This outer shell closes the left upper arm of a toy robot and carries the elbow, which a child bends forward from 0 to 40°. From the shoulder's axis and the plane where the two arm shells meet, the elbow's axis is 46 mm below; the forearm's tongue there is 12 mm thick, centred on the plane, 7.2 mm in radius and bored 5.5 mm, its flat shoulder lies 8 mm below the elbow's axis, and a rubber ring of 5 mm bore and 1.5 mm section against its outer face gives the friction. The inner shell takes 2.6 mm screws at the elbow and 24.5 mm below the shoulder, with 5.2 mm recesses reaching 7 and 1 mm inward of the plane, and a cap brings 2 mm pegs 11 mm above the shoulder, 7 mm ahead and behind; the shoulder slips at 0.1 N m, and 200,000 are made a year.

The elbow shapes this shell. A 5 mm boss runs through the tongue and 1 mm into the inner shell's recess, so the pivot is held at both ends, and the screw in its core clamps the joint.

Crossed ribs stand 1.2 mm from the tongue's outer face. They squeeze the 1.5 mm ring by a fifth, and friction comes without adjustment.

The end of the arm has two faces, one square and one turned by 40°. They lie 7.85 mm from the elbow's axis, just clear of the forearm's shoulder, whose edge meets them within a degree past either end of the bend. A slot between them lets the tongue through.

I mould it in ABS with a 1.8 mm wall, drawn outwards. The slot's edges lean 3° so that the steel faces that form it close without scraping. Both screws enter from the inner side and leave the visible face plain; two 2.1 mm holes take the cap's pegs.

The model, in build123d:

```python
"""Left outer arm."""

import math
from bisect import bisect
from functools import cache
from itertools import accumulate
from build123d import *

SLOPE = math.tan(math.radians(1))  # draft
SHUT_OFF = math.tan(math.radians(3))  # the lean of a window's edges, and of all steel that shuts on steel
WALL = 1.8
RIB = 1.2
PLAY = 0.2
PILOT = 2.05
CLEAR = 2.8
BOSS = 5
WELL = 5.6
SPIGOT = 1
SCREW_SEAT = SPIGOT + WALL
TRIM_PEG = 2
ELBOW_Z = -46
ELBOW_RANGE = 40
ARM_RANGE = (-45, 120)
JOURNAL_D = 14
UPPER_ARM = ((-58, -14, 14, 12.5, 15, 2.3, 2.3), (-39, -16.5, 16.5, 14, 18, 2.5, 2.3), (-24, -20, 20, 17.5, 20.5, 3, 2.3), (-12, -22.5, 22.5, 19.2, 21.5, 3.6, 2.2),
             (0, -23, 23, 19.8, 21, 4, 2.2), (13, -19.5, 19.5, 19.2, 16.5, 4, 2.2), (19.5, -13, 13, 18, 11, 3.4, 2.2), (22.8, -6, 6, 16, 6, 2.6, 2.2))
ARM_SCREW_Z, ELBOW_GAP, TONGUE_R, TONGUE_X, DRUM_D, DRUM_X = -24.5, 7.85, 7.2, 6, 41, -22.4
CAP_PEGS = ((-7, 11, 13.5), (7, 11, 13.5))
NOTCHES = 24
NOTCH_R = 12.9
NOTCH_DEPTH = 0.7
DETENT_X = -15.8
STOP_LUG = 12
DETENT_PLATE = 1.6
DETENT_LENGTH = 11.5
NOSE_LENGTH = 3


def spot(axes, along, across, out):
    return Vector(*((along, across, out)[axes.index(k)] for k in "xyz"))


def evened(rows, count):
    """Rows at even steps, on a smooth curve through the given ones."""
    steps = [math.hypot(b[0] - a[0], max(abs(v - u) for u, v in zip(a[1:5], b[1:5]))) for a, b in zip(rows, rows[1:])]
    rates = [[(v - u) / h for u, v in zip(a, b)] for a, b, h in zip(rows, rows[1:], steps)]
    slopes = [rates[0], *([2 * p * q / (p + q) if p * q > 0 else 0 for p, q in zip(a, b)] for a, b in zip(rates, rates[1:])), rates[-1]]
    out = []
    for i in range(count):
        s, k = i * sum(steps) / (count - 1), 0
        while k < len(steps) - 1 and s > steps[k]:
            s, k = s - steps[k], k + 1
        t, h = s / steps[k], steps[k]
        out.append([(1 + 2 * t) * (1 - t) ** 2 * a + t * (1 - t) ** 2 * h * p + t * t * (3 - 2 * t) * b + t * t * (t - 1) * h * q
                    for a, b, p, q in zip(rows[k], rows[k + 1], slopes[k], slopes[k + 1])])
    return out


def arch(row, side, by_end, draft):
    """Thirteen points of half a section, each with its outward normal. It leans in from the parting plane by the draft."""
    _, a0, a1, low, high, n0, n1 = row
    middle, half, rise = (a0 + a1) / 2, (a1 - a0) / 2, high if side > 0 else low
    lean, fine = min(draft * rise, 0.5 * half), []
    for k in range(201):
        t, n = k * math.pi / 200, n1 if (k < 100 if by_end else side > 0) else n0
        r = math.sin(t) ** (2 / n) if 0 < k < 200 else 0
        fine.append(complex(middle + (half - lean * r) * math.copysign(abs(math.cos(t)) ** (2 / n), math.cos(t)), rise * r))
    run = [0, *accumulate(abs(b - a) for a, b in zip(fine, fine[1:]))]
    marks = [(bisect(run, run[-1] * k / 12) - 1, run[-1] * k / 12) for k in range(1, 12)]
    points = [fine[0], *(fine[i] + (fine[i + 1] - fine[i]) * (s - run[i]) / (run[i + 1] - run[i]) for i, s in marks), fine[-1]]
    normals = [1, *(-1j * (b - a) / abs(b - a) for a, b in zip(points, points[2:])), -1]
    return points, normals, lean / rise


@cache
def skin(rows, axes, side=0, wall=0, ends=None, by_end=False, count=13):
    """A smooth solid through the rows, or its half on one side of the parting plane; its flat ends have draft.
    wall: the solid that lies so much further in (out, if negative); ends: how far its two ends move along."""
    rows, (first, last) = evened(rows, count), ends or (wall, -wall)
    near = [(max(i - 1, 0), min(i + 1, count - 1)) for i in range(count)]
    steep = [min(math.hypot(1, max(abs(rows[b][k] - rows[a][k]) for k in (1, 2)) / (rows[b][0] - rows[a][0])), 3) for a, b in near]
    sections = [[] for _ in rows]
    for s in (1, -1):
        arches = [arch(row, s, by_end, 1.5 * SLOPE * k) for row, k in zip(rows, steep)]
        for i, ((points, normals, lean), (a, b)) in enumerate(zip(arches, near)):
            shift, tilt = first + (last - first) * i / (count - 1), SLOPE * (1 - 2 * i / (count - 1))
            rates = [((q - p) / n).real / (rows[b][0] - rows[a][0]) for p, q, n in zip(arches[a][0], arches[b][0], normals)]
            points = [p - n * (wall * math.hypot(1, m) - m * shift) for p, n, m in zip(points, normals, rates)]
            step = sum(abs(q - p) for p, q in zip(points, points[1:])) / 12
            ways = [spot(axes, way * tilt, -lean, way * s).normalized() * step for way in (1, -1)]
            places = [spot(axes, rows[i][0] + shift + tilt * p.imag, p.real, s * p.imag) for p in points]
            sections[i].append(Edge.make_spline(places, ways, parameters=list(range(13)), scale=False))
    faces, pull = [], spot(axes, 0, 0, 1)
    for k, flank in enumerate(Shell.make_loft([Wire(edges) for edges in sections]).faces().sort_by(Axis((0, 0, 0), -pull))):
        if side in (0, 1 - 2 * k):
            *seams, one, other = sorted(flank.edges(), key=lambda edge: abs((edge @ 0.5).dot(pull)))
            chords = [Edge.make_line(edge @ 1, edge @ 0) for edge in (one, other)]
            faces += [flank, Face(Wire([one, chords[0]])), Face(Wire([other, chords[1]]))]
            faces += [Face(Wire([seams[0], chords[0], seams[1], chords[1]]))] if side else []
    return Solid(Shell(faces)).fix()


def profile(axes, level, points):
    """A closed outline across the last of axes. A point (u, v, radius) is a rounded corner."""
    face = Face(Wire.make_polygon([spot(axes, p[0], p[1], level) for p in points]))
    for p in points:
        if len(p) > 2:
            face = face.fillet_2d(p[2], [face.vertices().sort_by_distance(spot(axes, p[0], p[1], level))[0]])
    return face


def prism(axes, points, start, end, drift=(0, 0)):
    """An outline drawn out along the last of axes; drift leans it, for draft on one side."""
    return Solid.extrude(profile(axes, start, points), spot(axes, *(d * abs(end - start) for d in drift), end - start))


def offset_points(points, by):
    """The outline that lies so much further out."""
    flat = [complex(*p[:2]) for p in points]
    sense = math.copysign(1, sum((a.conjugate() * b).imag for a, b in zip(flat, flat[1:] + flat[:1])))
    out = []
    for a, b, c, point in zip(flat[-1:] + flat, flat, flat[1:] + flat[:1], points):
        n, m = (-1j * sense * (q - p) / abs(q - p) for p, q in ((a, b), (b, c)))
        corner = b + by * (n + m) / (1 + (n / m).real)
        out.append((corner.real, corner.imag, *(max(r + by * math.copysign(1, sense * (m / n).imag), 0.2) for r in point[2:])))
    return out


def drafted(axes, points, start, end, slope=SLOPE):
    """An outline drawn out along the last of axes, narrowing towards end (widening, if slope is negative)."""
    far = offset_points(points, -slope * abs(end - start))
    return Solid.make_loft([profile(axes, start, points).outer_wire(), profile(axes, end, far).outer_wire()], ruled=True)


def oblong(u0, u1, v0, v1, *radius):
    return [(u0, v0, *radius), (u1, v0, *radius), (u1, v1, *radius), (u0, v1, *radius)]


def block(axes, u0, u1, v0, v1, start, end, slope=SLOPE):
    return drafted(axes, oblong(min(u0, u1), max(u0, u1), min(v0, v1), max(v0, v1)), start, end, slope)


def closed(line, level):
    """The area between an open line and a level."""
    return [*line, (line[-1][0], level), (line[0][0], level)]


def rod(axes, u, v, start, end, d, slope=0):
    """A round bar along the last of axes, narrowing towards end by slope."""
    plane, length = Plane(spot(axes, u, v, start), z_dir=spot(axes, 0, 0, end - start)), abs(end - start)
    return Solid.make_cone(d / 2, d / 2 - slope * length, length, plane) if slope else Solid.make_cylinder(d / 2, length, plane)


def post(axes, u, v, tip, root, d=BOSS, hole=PILOT):
    """A boss, d across at its tip, cored as deep as a core pin of that size bears."""
    floor = tip + math.copysign(min(7.5 * hole, abs(root - tip)), root - tip)
    return rod(axes, u, v, tip, root, d, -0.6 * SLOPE).cut(rod(axes, u, v, tip, floor, hole, 0.6 * SLOPE))


def well(axes, u, v, side, wall=0, start=SCREW_SEAT):
    """The room for a screw's head and its driver, from the outside of a shell down to its floor."""
    return rod(axes, u, v, side * start, side * 55, WELL + 2 * wall, -0.6 * SLOPE)


def within(room, solids):
    return [piece for solid in solids for piece in (solid & room).solids()]


def screw_fixings(axes, places, side, heads, room):
    """Adds a shell's share of its screw joints: wells on the side of the heads, and on the other bosses that pilot in their flared mouths."""
    if side != heads:
        add(within(room, [post(axes, u, v, -side * SPIGOT, side * 55) for u, v in places]))
        return
    add(within(room, [well(axes, u, v, side, RIB, 0) for u, v in places]))
    for u, v in places:
        add([well(axes, u, v, side), rod(axes, u, v, side * SPIGOT, 0, BOSS + PLAY, -0.4), rod(axes, u, v, 0, side * 4, CLEAR)], mode=Mode.SUBTRACT)


def pegs(axes, places, side, play=0, d=TRIM_PEG):
    """The pegs of a trim, from their tips out through its shell; with play, their holes."""
    return [rod(axes, u, v, tip - side * 20 * play, tip + side * 9, d + play) for u, v, tip in places]


def polar(r, angle):
    return r * math.cos(math.radians(angle)), r * math.sin(math.radians(angle))


def vee(apex, base, angle, *radius):
    """A right-angled nose or notch that lies on a radius at this angle."""
    turn = complex(*polar(1, angle))
    points = [turn * complex(r, across) for r, across in ((base, base - apex), (apex, 0), (base, apex - base))]
    return [(p.real, p.imag, *more) for p, more in zip(points, ((), radius, ()))]


def elbow_end(side, inset=0, lean=1):
    """All beyond the end of the upper arm: two faces, which the forearm meets at the ends of its range."""
    gap, (dy, dz) = ELBOW_GAP - inset, polar(32, 180 - ELBOW_RANGE)
    ridge = -gap * math.tan(math.radians(ELBOW_RANGE / 2))
    line = [(ridge + dy, ELBOW_Z - gap + dz), (ridge, ELBOW_Z - gap, gap - 0.2), (30, ELBOW_Z - gap)]
    return prism("yzx", closed(line, -70), 0, side * 30, (0, lean * 0.8 * SLOPE))


def tongue_slot(side):
    r, z = TONGUE_R + 0.3, ELBOW_Z
    return drafted("yzx", [(r, z - 10), (r, z + r, r - 0.3), (-3.5, z + r, 3), (-14.9, z - 5.5), (-10, z - 10)], side * (TONGUE_X + 0.25), 0, -SHUT_OFF)


def drum(wall=0):
    """Carries the inner half out to the flange of the torso."""
    return rod("yzx", 0, 0, DRUM_X + wall, -5, DRUM_D - 2 * wall, -SLOPE)


@cache
def arm_body(side, wall=0):
    body = skin(UPPER_ARM, "zyx", side, wall, count=17)
    return body if side > 0 else body.fuse(drum(wall))


def arm_room(side, wall):
    return arm_body(side, wall).cut(elbow_end(side, wall))


def upper_arm(side):
    room = skin(UPPER_ARM, "zyx", 0, WALL / 2, count=17) if side > 0 else arm_body(side, WALL / 2)
    with BuildPart() as part:
        add(arm_body(side))
        add(skin(UPPER_ARM, "zyx", side, -0.9, count=17) & elbow_end(side, 2.8, -1))
        add(elbow_end(side), mode=Mode.SUBTRACT)
        add([arm_room(side, WALL), tongue_slot(side)], mode=Mode.SUBTRACT)
        if side > 0:
            add(within(room, [post("yzx", 0, ARM_SCREW_Z, -SPIGOT, 40), rod("yzx", 0, ELBOW_Z, -TONGUE_X - SPIGOT, 40, BOSS, -0.55 * SLOPE),
                              *(block("yzx", -u, u, ELBOW_Z - v, ELBOW_Z + v, 20, TONGUE_X + 1.2) for u, v in ((4.4, 1), (1, 4.4)))]))
            add([rod("yzx", 0, ELBOW_Z, -TONGUE_X - SPIGOT, TONGUE_X + 3, PILOT, 0.6 * SLOPE), *pegs("yzx", CAP_PEGS, side, 0.1)], mode=Mode.SUBTRACT)
        else:
            screw_fixings("yzx", [(0, ARM_SCREW_Z)], side, -1, room)
            add(within(room, [well("yzx", 0, ELBOW_Z, side, RIB, TONGUE_X), rod("yzx", 0, 0, DETENT_X - 0.1, -30, JOURNAL_D + 3.4, -SLOPE), notch_ring()]))
            add(shoulder_stops())
            add([well("yzx", 0, ELBOW_Z, side, 0, TONGUE_X + SCREW_SEAT), rod("yzx", 0, ELBOW_Z, 0, -TONGUE_X - SPIGOT, BOSS + PLAY), rod("yzx", 0, ELBOW_Z, 0, -12, CLEAR),
                 journal_bore()], mode=Mode.SUBTRACT)
    return part.part


def journal_bore(wall=0):
    return rod("yzx", 0, 0, DETENT_X - 0.1, -40, JOURNAL_D + 0.1 + 2 * wall, -1.2 * SLOPE)


def notch_ring():
    """The notches in which the detent holds the arm."""
    mouth_x = DETENT_X + DETENT_PLATE + DETENT_LENGTH
    notches = [drafted("yzx", vee(NOTCH_R + NOTCH_DEPTH, NOTCH_R - 0.5, 360 * k / NOTCHES), mouth_x, mouth_x - NOSE_LENGTH - 0.6, 0.55 * SLOPE) for k in range(NOTCHES)]
    return rod("yzx", 0, 0, mouth_x, -30, 2 * NOTCH_R + 3.6, -SLOPE).cut(rod("yzx", 0, 0, mouth_x, -30, 2 * NOTCH_R + 0.12, 1.5 * SLOPE), *notches)


def shoulder_stops():
    """Two ribs between journal and notch ring, which the detent's lug meets at the ends of the arm's range."""
    faces = [(90 + end + s * (STOP_LUG + 0.2), s) for end, s in zip(ARM_RANGE, (-1, 1))]
    return [drafted("yzx", [polar(r, a + s * d) for r, d in ((8.2, 0), (13.4, 0), (13.4, 11), (8.2, 17))], DRUM_X + WALL / 2, DETENT_X - 0.3, 1.2 * SLOPE) for a, s in faces]


@cache
def make_left_outer_arm():
    return upper_arm(1)


result = make_left_outer_arm()
```
